Please design the cap that closes a sea scooter's battery pack. The pack lies in a flooded well, down to 30 m (0.3 MPa), and must stay dry.

Datum: centre of the case's rim, y aft, z up. The case is 64 x 152 mm outside with 24 mm corners, and 58.4 x 146.4 inside. The well is 65 x 153 just inside its mouth and ends at z 34.5. Inside, the upper cell holder's face lies at z 23.9, with webs under it at y ±10, ±30 and ±50. This holder reaches down to z -2.1, where it is 55.3 x 143.3 mm with 19.65 mm corners; it narrows upward by 0.6° a side, and rests on the pack's 14 cells. A 36 mm wide board lies along its middle, with parts up to z 30.

Two sockets, 5 mm round and 13.8 long, stand at y -30 and -20, mouths at z 41. They enter a cup 13.8 x 23.8 mm. A soft sheet there, its face at z 40.5, must be pressed in 1.5 mm round each socket separately.

A failing cell's gas leaves by a 13 mm umbrella valve at y -58: 3 mm stem, 2.5 mm seat. 12,000 a year.

The water puts (64 x 152 - 0.86 x 24 x 24) x 0.3 = 2.8 kN on the roof, its round corners taken off. A flat plastic roof over that span would need great thickness, so I let the cell holder carry it, and through it the 14 cells, with 200 N each at most. Twelve 2.2 mm ribs, six on each side of the board, stand on the holder's webs, and the roof is 3.5 mm.

It is moulded in PC-ABS, which is tough and bonds well. A skirt reaches 10 mm into the case with 0.1 mm for adhesive; the pressure closes that joint.

The sockets sit in a 13 x 23 mm spigot, which has 0.4 mm of play in the cup and so centres without jamming. They are pushed up from inside against a shoulder and potted. An 8 mm lip round each mouth rises to z 42, which gives the 1.5 mm of squeeze and shuts each pole in by itself.

The valve lies in a recess 2.2 mm deep, clear of the well's roof. Six 2.2 mm holes under it give the gas 23 mm2.

The part in CadQuery (millimetres):

```python
"""Battery cap. Shuts the pack: its skirt is bonded in the case, its spigot carries the potted sockets, and its roof the relief valve.

The case's rim, z 0 in the brief, lies at z 99 here. SPIGOT_Y, CONTACTS_Y and VALVE_Y count from a point 38 mm (BAY_Y) ahead of the case's centre; the solid itself has y 0 at that centre.
"""

import math
import cadquery as cq

RIB_DRAFT = 0.6
BAY_Y = 38
ROOF_VENTS_Y = (-20, 104)
SPIGOT = (13, 23, 6.4)
SPIGOT_Y = 13
SPIGOT_H = 6
SPIGOT_DRAFT = 0.5
SPIGOT_ROOM, SPIGOT_END = (6.4, 16.4, 3.1), 3  # the hollow in which the sockets are potted, and the wall over it
SOCKET_LIP_D, SOCKET_LIP_H = 8, 2
BAY_SEAL_T = 6
BAY_SEAL_SQUEEZE = 1.5
CONTACT_PITCH = 10
CONTACT_BODY_D = 5
SOCKET_SINK = 1
SOCKET_MOUTH = 4
CASE, CASE_WALL, CASE_Z = (64, 152, 24), 2.8, 99
CASE_RIB = 2.2
CAP_TOP, CAP_ROOF, CAP_WALL, CAP_R = 133, 3.5, 4.2, 1.2
CAP_SKIRT, BOND_LINE = 10, 0.1  # the lap by which the cap is bonded in the case
VALVE_Y, VALVE_RECESS, VALVE_FLOOR = ROOF_VENTS_Y[0], (16, 2.2), 2.5  # the relief valve's seat in the cap
VALVE_HOLES, VALVE_HOLE_D, VALVE_HOLE_R = 6, 2.2, 3.9
VALVE_STEM_D = 3
CELL_L = 65
CELL_PITCH = 20
CELL_ROWS = 7
CELL_Z = 56.7
HOLDER_FLOOR = 1.2
HOLDER_H = 26
GUARD_BOARD = (36, 141.6, 1.6)
CHAMFER = 0.4


def tan(angle):
    return math.tan(math.radians(angle))


def peg(x, y, z, to, d, draft=RIB_DRAFT):
    """An upright boss or hole, d across at z, that widens by the draft on its way to the other height."""
    base, up = cq.Vector(x, y, z), cq.Vector(0, 0, math.copysign(1, to - z))
    if not draft:
        return cq.Solid.makeCylinder(d / 2, abs(to - z), base, up)
    return cq.Solid.makeCone(d / 2, d / 2 + abs(to - z) * tan(draft), abs(to - z), base, up)


def rounded_outline(x, y, z, w, l, r):
    outline = cq.Sketch().rect(w, l)
    if r:
        outline = outline.vertices().fillet(r)
    return outline.moved(cq.Location(cq.Vector(x, y, z)))


def pad(x, y, z, to, w, l, r=0, draft=RIB_DRAFT):
    """An upright block, rib or pocket, w by l at z, that widens by the draft on its way to the other height."""
    ends = [rounded_outline(x, y, height, w + 2 * more, l + 2 * more, r and r + more) for height, more in ((z, 0), (to, abs(to - z) * tan(draft)))]
    return cq.Workplane("XY").placeSketch(*ends).loft(ruled=True)


def grown(outline, more):
    """Width, length and corner radius of a rounded outline, offset by more."""
    return outline[0] + 2 * more, outline[1] + 2 * more, outline[2] + more


CONTACTS_Y = [SPIGOT_Y + step * CONTACT_PITCH / 2 for step in (-1, 1)]  # minus, plus
SPIGOT_TOP = CAP_TOP + SPIGOT_H
SOCKET_Z = SPIGOT_TOP + SOCKET_LIP_H - SOCKET_SINK
CUP_Z = SPIGOT_TOP + SOCKET_LIP_H + BAY_SEAL_T - BAY_SEAL_SQUEEZE  # the cup's floor
VALVE_Z = CAP_TOP - VALVE_RECESS[1]
ROWS_Y = [(k - (CELL_ROWS - 1) / 2) * CELL_PITCH for k in range(CELL_ROWS)]
WEBS_Y = [y + CELL_PITCH / 2 for y in ROWS_Y[:-1]]  # between the rows
HOLDER_Z = (CELL_Z - HOLDER_FLOOR, CELL_Z + CELL_L + HOLDER_FLOOR)  # the outer faces of the two holders


def spigot_room(low):
    """The hollow in the cap's spigot, down to that height."""
    return pad(0, SPIGOT_Y - BAY_Y, SPIGOT_TOP - SPIGOT_END, low, *SPIGOT_ROOM)


y, inside, skirt = SPIGOT_Y - BAY_Y, CAP_TOP - CAP_ROOF, CASE_Z - CAP_SKIRT
cap = pad(0, 0, CASE_Z, CAP_TOP, *CASE, draft=-RIB_DRAFT).faces(">Z").edges().fillet(CAP_R)
cap = cap.union(pad(0, 0, CASE_Z, skirt, *grown(CASE, -CASE_WALL - BOND_LINE), draft=-RIB_DRAFT))
cap = cap.union(pad(0, y, CAP_TOP, SPIGOT_TOP, *SPIGOT, draft=-SPIGOT_DRAFT))
cap = cap.faces(">Z").edges().chamfer(CHAMFER)
for at in CONTACTS_Y:
    cap = cap.union(peg(0, at - BAY_Y, SPIGOT_TOP + SOCKET_LIP_H, SPIGOT_TOP, SOCKET_LIP_D, 10))
mouth = HOLDER_Z[1] - HOLDER_H
cap = cap.cut(pad(0, 0, skirt - 1, inside, *grown(CASE, (mouth - skirt + 1) * tan(RIB_DRAFT) - CAP_WALL), draft=-RIB_DRAFT))

# ribs that hold the upper holder down and prop the roof on it
inner, outer = GUARD_BOARD[0] / 2 + 0.5, CASE[0] / 2 - CAP_ROOF
for side in (1, -1):
    for v in WEBS_Y:
        cap = cap.union(pad(side * (inner + outer) / 2, v, HOLDER_Z[1], inside + 0.2, outer - inner, CASE_RIB))

# each socket is pushed up against the shoulder under its mouth
cap = cap.cut(spigot_room(inside - 0.1))
for v in (at - BAY_Y for at in CONTACTS_Y):
    cap = cap.cut(peg(0, v, SOCKET_Z, SPIGOT_TOP - SPIGOT_END - 1, CONTACT_BODY_D, 0))
    cap = cap.cut(peg(0, v, SOCKET_Z - 0.1, CUP_Z, SOCKET_MOUTH, 10))

# the relief valve's sunk seat, with the holes that its umbrella covers
v, floor = VALVE_Y - BAY_Y, VALVE_Z - VALVE_FLOOR
cap = cap.union(peg(0, v, floor, inside + 0.2, VALVE_RECESS[0] + 2 * VALVE_FLOOR, 10))
cap = cap.cut(peg(0, v, VALVE_Z, CAP_TOP + 1, VALVE_RECESS[0], 10))
holes = (
    cq.Workplane("XY", origin=(0, v, VALVE_Z))
    .circle(VALVE_STEM_D / 2)
    .polarArray(VALVE_HOLE_R, 0, 360, VALVE_HOLES)
    .circle(VALVE_HOLE_D / 2)
    .extrude(-VALVE_FLOOR)
)
cap = cap.cut(holes)

result = cap
```
